Nitrogen for a laser cutter runs through a small manifold beside an upright partition of 2 mm steel sheet. Design what holds the manifold off that partition.

- The manifold's flat back is parallel to the partition and 60 mm from it. It is 60 mm long, level, and 44 mm high.
- Two M4 clearance holes run through it toward the partition, 40 mm apart and 15 mm below its middle.
- Regulator, filter, valve and pressure switch hang on the manifold; all together weigh about 10 N (1.05 kg x 9.81).
- A hand on the regulator's knob may push toward the partition with 50 N, 60 mm behind the manifold's middle.
- The valve's coil is turned round the manifold's long axis when it is fitted, so stay within 40 mm of the middle, to front and rear.
- Dry, enclosed bay at 10 to 35 °C.
- Yearly need: 300.

A piece of standard box tube does this without a fold. Tube of 60 x 40 x 3 mm, laid with its 60 mm side across the gap, puts the manifold's back exactly 60 mm from the partition and brings two parallel faces with it. I saw it 60 mm long, as long as the manifold, so it stays out of the coil's way.

The material is S235, which welds readily to the partition's sheet; the bracket is then painted with the cabinet.

Two M4 holes are tapped straight through the 3 mm wall, which gives four turns of thread (3 / 0.7). They lie 12 mm above the tube's lower edge, clear of its rounded corner.

The knob lies 30 mm beyond the tube's end, so a push there tries to lever the manifold off. The front screw then holds about 30 N (50 x 30 / 50), which four turns in steel carry easily.

The model, in build123d:

```python
"""Gas bracket. Holds the manifold off the partition, so that regulator and valve can be turned in their ports.

Drawn from the middle of the lower edge of the tube's front end: x runs rearward, y toward the partition, z up.
The manifold's middle lies at (30, -42.5, 27).
"""

import math
from typing import NamedTuple
from build123d import *

RIGHT, LEFT, BACK, FRONT, UP, DOWN = (Vector(v) for v in ((1, 0, 0), (-1, 0, 0), (0, 1, 0), (0, -1, 0), (0, 0, 1), (0, 0, -1)))
CUT = Mode.SUBTRACT


def both(half, mid=0):
    return (mid - half, mid + half)


def grid(xs, ys, zs):
    """All points with these coordinates; each is one number or several."""
    xs, ys, zs = (v if isinstance(v, (list, tuple)) else [v] for v in (xs, ys, zs))
    return [Vector(x, y, z) for x in xs for y in ys for z in zs]


def seat(at, z_way, x_way=None):
    return Location(Plane(at, x_dir=x_way, z_dir=z_way))


def point_in(frame, at):
    return (frame * Pos(Vector(at))).position


def way_in(frame, way):
    return point_in(frame, way) - frame.position


class Screws(NamedTuple):
    """Like screws: where their heads bear, the way they are driven, and the thickness that they clamp."""

    head: str
    d: int
    length: int
    at: list
    way: Vector
    grip: float
    lock: str = ""

    def within(self, *frames):
        return self._replace(at=[point_in(f, p) for f in frames for p in self.at], way=way_in(frames[0], self.way))


PITCH = {3: 0.5, 4: 0.7, 5: 0.8, 6: 1, 8: 1.25, 10: 1.5}
CROSS_TUBE = (60, 40, 3)
MANIFOLD = (25, 60, 44)
GAS_BRACKET = seat((-(MANIFOLD[0] + CROSS_TUBE[0]) / 2, -MANIFOLD[1] / 2, -27), UP, BACK)
MANIFOLD_SCREWS = Screws("Cap", 4, 30, grid(MANIFOLD[0] / 2, both(20), -15), LEFT, MANIFOLD[0])


def block(xs, ys, zs, mode=Mode.ADD, r=0, along=Axis.Z):
    """A box between these coordinates; r rounds its edges along one axis."""
    low = Vector(min(xs), min(ys), min(zs))
    box = Solid.make_box(*(Vector(max(xs), max(ys), max(zs)) - low), Plane(low))
    add(box.fillet(r, box.edges().filter_by(along)) if r else box, mode=mode)


def rods(points, way, d, span, mode=Mode.ADD):
    """A cylinder at each point, over span (a length, or from and to) along way."""
    start, end = span if isinstance(span, tuple) else (0, span)
    add([Solid.make_cylinder(d / 2, end - start, Plane(Vector(p) + way * start, z_dir=way)) for p in points], mode=mode)


def holes(points, way, d, span):
    rods(points, way, d, span, CUT)


def tap(screws, through=0):
    """Tapped holes: through a wall of that thickness, or blind, with run-out and the core hole beyond."""
    pitch = PITCH[screws.d]
    end = screws.grip + through if through else math.ceil(screws.length + 1.5 * pitch)
    holes(screws.at, screws.way, screws.d, (screws.grip, end))
    if not through:
        holes(screws.at, screws.way, screws.d - pitch, (end, end + 2 * pitch))


def box_tube(section, length):
    w, h, wall = section
    with BuildPart() as tube:
        block((0, length), both(w / 2), (0, h), r=2 * wall, along=Axis.X)
        block((0, length), both(w / 2 - wall), (wall, h - wall), CUT, r=wall, along=Axis.X)
    return tube.part


with BuildPart() as bracket:
    add(box_tube(CROSS_TUBE, MANIFOLD[1]))
    tap(MANIFOLD_SCREWS.within(GAS_BRACKET.inverse()), through=CROSS_TUBE[2])

result = bracket.part
```
